- Stiffens the tall, narrow neck of a boom cassette on a satellite. One goes on each open side.
- The neck is two upright plates, each 60 mm wide and 8 mm thick, with outer faces 132 mm apart. They are free for about 585 mm up to the head.
- Datum: the cassette's foot, z upward. Each plate has three upright slots down its middle, 150 x 28 mm, centred at z = 305, 485 and 665. The plates' edges are straight from z = 203 to 780. M4 holes are tapped in them at z = 220, 390, 560 and 730, in two rows 124 mm apart.
- A 22 mm actuator sticks out sideways at the head, from z = 781.
- The head carries 10 kg. Launch shakes it at 2.5 g, also across the plates' thin direction.
- Must come off for access to the tape.
- Eight a year.

Two 8 mm plates alone sway like a soft frame. Across their thin direction they would give about 21 N/mm together if they were solid. The slots bring that down to about 14 N/mm, so 10 kg on top would swing at 6 Hz at best. A flat sheet screwed to both turns the sway into shear, which thin metal resists well.

The shear is small. Half of 250 N over a 124 mm width puts about 140 N on each screw, so 2 mm 5052 sheet is plenty.

The web is 555 x 132 mm and reaches from z = 205 to 760. It covers nearly all of the straight edges and stops 21 mm short of the actuator. Its long edges are flush with the outer faces of the plates. Eight 4.5 mm holes match the tapped ones and allow for small errors between the two plates. Laser cutting gives outline and holes in one step.

CAD program (CadQuery, mm):

```python
"""Cassette web. X runs up the neck, and x = 0 is 482.5 above the cassette's foot; z = 0 is the face that lies on the plates."""

import cadquery as cq

SIDE_Y = 58
SIDE_T = 8
HEAD_Z = 780
NECK_Z = 205
WEB_T, WEB_SCREWS_Z = 2, range(NECK_Z + 15, HEAD_Z - 30, 170)  # two webs close the sides into a box
CLEAR = {2: 2.4, 3: 3.4, 4: 4.5, 5: 5.5, 6: 6.6, 8: 9}

SIDE_MID_Y = SIDE_Y + SIDE_T / 2
WEB_Z = (NECK_Z + HEAD_Z - 20) / 2
WEB_SCREWS = [(z - WEB_Z, k * SIDE_MID_Y) for z in WEB_SCREWS_Z for k in (1, -1)]
size = (2 * (WEB_Z - NECK_Z), 2 * (SIDE_Y + SIDE_T))
radius = 3
thick = WEB_T
spots = WEB_SCREWS
d = CLEAR[4]

result = (
    cq.Workplane("XY")
    .rect(*size)
    .extrude(thick)
    .edges("|Z")
    .fillet(radius)
    .faces(">Z")
    .workplane(origin=(0, 0, 0))
    .pushPoints(spots)
    .hole(d)
)
```
